- Needed: 2,000 covers a year for the rotor hub of a yacht's wind generator. Each streamlines the hub and turns with it, clockwise seen from the front, at up to 1,800 rpm.
- Datum: the rotor's axis and the hub's back face, forward positive. The hub's disc is 126.6 mm across; its front face is at +6 and the back of its rim is free. A fixed housing stands at -4.
- The disc has six through holes of 4.2 mm at radius 56.8, 39° ahead of and 17° behind each of three blade axes.
- At radius 60, blade roots and their supports fill the sectors from 5° behind to 29° ahead of these axes, up to +40. Outside radius 68.5 the blades flare. The shaft ends at +49.
- The cover goes on last, over mounted blades, and comes off by a firm pull, without tools, to reach the hub nut.
- The hub's powder coat adds 0.12 mm a face.
- Sun, salt spray and 31 m/s gusts.

The blades are already in place when the cover goes on, so its three windows are open to the rim. That leaves three free skirts, which must not swing out at speed.

It is injection moulded in ASA, which stands sun and salt unpainted, with a 2.2 mm wall. The core forms the windows without slides.

Three barbs, midway between the windows, reach 0.7 mm behind the hub's rim. Their backs slope at 40° to the axis, so they yield to a firm pull and strip off the core. They have 0.3 mm of end play on the bare hub, as room for its coat.

At 1,800 rpm a skirt pulls outward with about 0.009 kg × 0.057 m × 188.5² = 18 N, which could unhook its barb. Six ribs therefore stand on the disc, with flat tenons, 3.9 × 1.2 mm, in its holes. A flat tenon fits closely only along its width, so each skirt's pair slants 45° from the radius, opposite ways, and holds the skirt both outward and round.

At the windows' tops the cone has narrowed to radius 56. Raised brows carry the cover out to about 64 over the blade roots.

The model, in CadQuery:

```python
"""Nose cone.

Z points forward from the cone's rim, which lies 2.5 mm behind the hub's back face.
x, and the sizes that end in _X, count from 88 mm behind that face.
The blade axes lie at 90, 210 and 330 degrees about Z; "ahead" is toward smaller angles.
"""

import math
import cadquery as cq

THIRDS = (0, 120, 240)
LEAD_IN = 0.5
MOULD_DRAFT = 0.6
HUB_X = 88
HUB_D = 126.6
HUB_RIM = 6
HUB_BOSS_D = 29
NOSE_X, NOSE_TIP_X, NOSE_WALL = 85.5, 191, 2.2
NOSE = [(66, NOSE_X), (64, 121), (47, 164), (23, NOSE_TIP_X), (0, NOSE_TIP_X)]
WINDOW_ANGLE, WINDOW_SPANS, WINDOW_X = 79, (46, 44), 130  # its middle, its span at the rim and at the brow, its end
BROW = [(WINDOW_X, 19, 64.5), (135, 18.5, 57.5), (147, 17.5, 44)]  # x, half width, height over the shaft
BROW_DEPTH, BROW_ROUND, BROW_BLEND = 16, 13, 3
BARB, BARB_LAND, BARB_PLAY, BARB_RETURN, BARB_ANGLE, BARB_MID = 0.7, 0.3, 0.3, 40, 16, WINDOW_ANGLE - 60
NOSE_RIB, NOSE_RIB_L, NOSE_RIB_H, NOSE_RIB_SLANT = 1.2, 15, 45, 45
TENON_R = 56.8
TENON_SPREAD = 32
TENON_W = 3.9
TENON_L = 5
TENON_TIP = (2.8, 1)
TENONS = [cq.Location((0, 0, 0), (0, 0, 1), BARB_MID + angle + side * TENON_SPREAD)
          * cq.Location((TENON_R, 0, 0), (0, 0, 1), -side * NOSE_RIB_SLANT)
          for angle in THIRDS for side in (-1, 1)]


def lean(length, angle):
    return length * math.tan(math.radians(angle))


def about_shaft(body, angle):
    return body.rotate((0, 0, 0), (0, 0, 1), angle)


def brow_section(x, half_width, top, inset):
    """A rounded rectangle that starts on its inner side, deep in the cone."""
    depth, side, radius = BROW_DEPTH - 1.6 * inset, half_width - inset, BROW_ROUND - inset
    back, front = top - BROW_DEPTH - depth, top - BROW_DEPTH + depth
    flat = side - radius
    return (
        cq.Workplane("XY", origin=(0, 0, x - NOSE_X))
        .moveTo(back, flat)
        .lineTo(back, -flat)
        .tangentArcPoint((back + radius, -side), relative=False)
        .lineTo(front - radius, -side)
        .tangentArcPoint((front, -flat), relative=False)
        .lineTo(front, flat)
        .tangentArcPoint((front - radius, side), relative=False)
        .lineTo(back + radius, side)
        .tangentArcPoint((back, flat), relative=False)
        .close()
        .val()
    )


def nose_solid(inset=0):
    """The cone with its three brows, or with an inset the room inside it."""
    sections = [brow_section(x, half_width, top, inset) for x, half_width, top in BROW]
    brow = cq.Workplane(obj=cq.Solid.makeLoft(sections)).clean().val()
    brows = [brow.moved(cq.Location((0, 0, 0), (0, 0, 1), WINDOW_ANGLE + angle)) for angle in THIRDS]

    curve = cq.Edge.makeBezier([cq.Vector(r, x - NOSE_X, 0) for r, x in NOSE])
    points = []
    for k in range(1, 16):
        point, along = curve.positionAt(k / 16), curve.tangentAt(k / 16)
        points.append((point.x - along.y * inset, point.y + along.x * inset))
    rim, tip = (NOSE[0][0] - inset, 0), (0, NOSE_TIP_X - NOSE_X - inset)
    ends = [(t.x, t.y) for t in (curve.tangentAt(0), curve.tangentAt(1))]
    body = (
        cq.Workplane("XZ")
        .moveTo(*rim)
        .spline([*points, tip], tangents=ends, scale=False, includeCurrent=True)
        .lineTo(0, 0)
        .close()
        .revolve(360, (0, 0, 0), (0, 1, 0))
        .union(cq.Workplane("XY").newObject(brows))
    )
    if not inset:
        # where the brows run into the cone, without the cone's seam in the plane y = 0
        body = (
            body.faces("%REVOLUTION")
            .edges()
            .filter(lambda e: e.Center().z > WINDOW_X - NOSE_X + 0.1 and e.BoundingBox().ylen > 0.1)
            .fillet(BROW_BLEND)
        )
    return body


def nose_windows(reach=NOSE[0][0] + 5):
    """The blades' three windows: open to the rim, with sides that stand square to the wall."""
    foot, top = (span / 2 for span in WINDOW_SPANS)
    end = WINDOW_X - NOSE_X + 0.5
    sections = []
    for r in (HUB_BOSS_D, reach):
        low, high = lean(r, foot), lean(r, top)
        sections.append(
            cq.Sketch()
            .polygon([(low, -1), (high, end), (-high, end), (-low, -1), (low, -1)])
            .vertices(">Y")
            .fillet(1.5)
            .moved(cq.Location(cq.Vector(0, 0, r)))
        )
    window = cq.Workplane("YZ").placeSketch(*sections).loft(ruled=True)
    return [about_shaft(window, WINDOW_ANGLE + angle) for angle in THIRDS]


def nose_room():
    """The cone's hollow. Three barbs snap behind the hub's rim, with room for its coat; their sloping backs yield to a firm pull.
    Six ribs stand on the hub; their tenons drive the cone and keep its skirts from swinging out at speed."""
    stop, catch = HUB_X + HUB_RIM - NOSE_X, HUB_X - NOSE_X - BARB_PLAY
    rim, wall = HUB_D / 2, NOSE[0][0]
    crest = catch - lean(BARB, 90 - BARB_RETURN)
    barb = (
        cq.Workplane("XZ")
        .polyline([(wall, 0), (rim, 0), (rim - BARB, crest - BARB_LAND), (rim - BARB, crest),
                   (wall, catch + lean(wall - rim, 90 - BARB_RETURN))])
        .close()
        .revolve(BARB_ANGLE, (0, 0, 0), (0, 1, 0))
    )
    rib = (
        cq.Workplane("XY", origin=((NOSE_RIB_L - TENON_W) / 2, 0, stop))
        .slot2D(NOSE_RIB_L, NOSE_RIB)
        .extrude(NOSE_RIB_H, taper=-MOULD_DRAFT)
    )
    tenon = (
        cq.Workplane("XY", origin=(0, 0, stop))
        .slot2D(TENON_W, NOSE_RIB)
        .workplane(offset=-TENON_L)
        .slot2D(*TENON_TIP)
        .loft()
    )

    room = nose_solid(NOSE_WALL)
    for place in TENONS:
        room = room.cut(cq.Workplane(obj=rib.val().moved(place)))
    # where the ribs meet the wall, between the rim and the brows
    room = (
        room.faces("%REVOLUTION")
        .edges()
        .filter(lambda e: stop - 1 < e.Center().z < WINDOW_X - NOSE_X - 1)
        .fillet(LEAD_IN)
    )
    for place in TENONS:
        room = room.cut(cq.Workplane(obj=tenon.val().moved(place)))
    for angle in THIRDS:
        room = room.cut(about_shaft(barb, angle + BARB_MID - BARB_ANGLE / 2))
    return room


result = nose_solid().cut(nose_room())
for window in nose_windows():
    result = result.cut(window)
```
